Between the drawers of a writing desk, a rail crosses the front of the case and shows as a strip. The case sides are 744 mm apart, with grooves 6 mm deep that start behind a 6 mm solid edging at the front. The drawer fronts above and below follow a curve: on the case's front line at the middle, 34 mm forward between 166 and 250 mm either side, and back on the line from 350 mm outwards. A 15 mm thick runner frame butts against the rail 60 mm behind the front line. Drawers of 14 kg slide over it, and a post at each end may press down with up to 920 N. We need 300 a year for heated rooms.

The rail shows and has a shaped edge, so it is solid mahogany, routed and varnished. It is 15 mm thick, level with the frame behind, and its front repeats the drawers' curve so that the strip looks even. The upper and lower front edges are rounded to 5 mm, which leaves a 5 mm flat between them.

Each end has a 6 mm tongue for the groove. The tongue starts 11 mm back, because the edging fills the first 6 mm. The router leaves a 4.5 mm radius in that corner, which reaches forward to 6.5 mm and so still clears the edging. The tongue is 49 mm long from front to back. If the post's 920 N all goes into one end, it bears on 6 × 49 mm, about 3 MPa, which the wood and the groove can take.

CAD program (CadQuery, mm):

```python
"""Drawer rail."""

import cadquery as cq

PANEL = 18
HOUSING = 6
CORNER_R = 4.5
TONGUE_Y = 11
WIDTH = 780
INNER = WIDTH / 2 - PANEL
RAIL = 15
RAIL_DEPTH = 60
RAIL_NOSE = 5
SWELL, CROWN_X, CROWN, WAVE_END = 34, 208, 42, 350  # the serpentine: height, place and half width of each crown, and its end

crown_in, crown_out = CROWN_X - CROWN, CROWN_X + CROWN
inner_mid, outer_mid = crown_in / 2, (crown_out + WAVE_END) / 2
tongue = INNER + HOUSING

result = (
    cq.Workplane("XY")
    # the serpentine front: two crowns, joined by tangent arcs
    .moveTo(-INNER, 0)
    .lineTo(-WAVE_END, 0)
    .tangentArcPoint((-outer_mid, -SWELL / 2), relative=False)
    .tangentArcPoint((-crown_out, -SWELL), relative=False)
    .lineTo(-crown_in, -SWELL)
    .tangentArcPoint((-inner_mid, -SWELL / 2), relative=False)
    .tangentArcPoint((inner_mid, -SWELL / 2), relative=False)
    .tangentArcPoint((crown_in, -SWELL), relative=False)
    .lineTo(crown_out, -SWELL)
    .tangentArcPoint((outer_mid, -SWELL / 2), relative=False)
    .tangentArcPoint((WAVE_END, 0), relative=False)
    .lineTo(INNER, 0)
    # the straight back, with a tongue at each end
    .lineTo(INNER, TONGUE_Y - CORNER_R)
    .tangentArcPoint((INNER + CORNER_R, TONGUE_Y), relative=False)
    .lineTo(tongue, TONGUE_Y)
    .lineTo(tongue, RAIL_DEPTH)
    .lineTo(-tongue, RAIL_DEPTH)
    .lineTo(-tongue, TONGUE_Y)
    .lineTo(-INNER - CORNER_R, TONGUE_Y)
    .tangentArcPoint((-INNER, TONGUE_Y - CORNER_R), relative=False)
    .close()
    .extrude(RAIL)
    # the rounded nose along the front
    .faces("|Z")
    .edges()
    .filter(lambda e: e.Center().y < 0.01)
    .fillet(RAIL_NOSE)
)
```
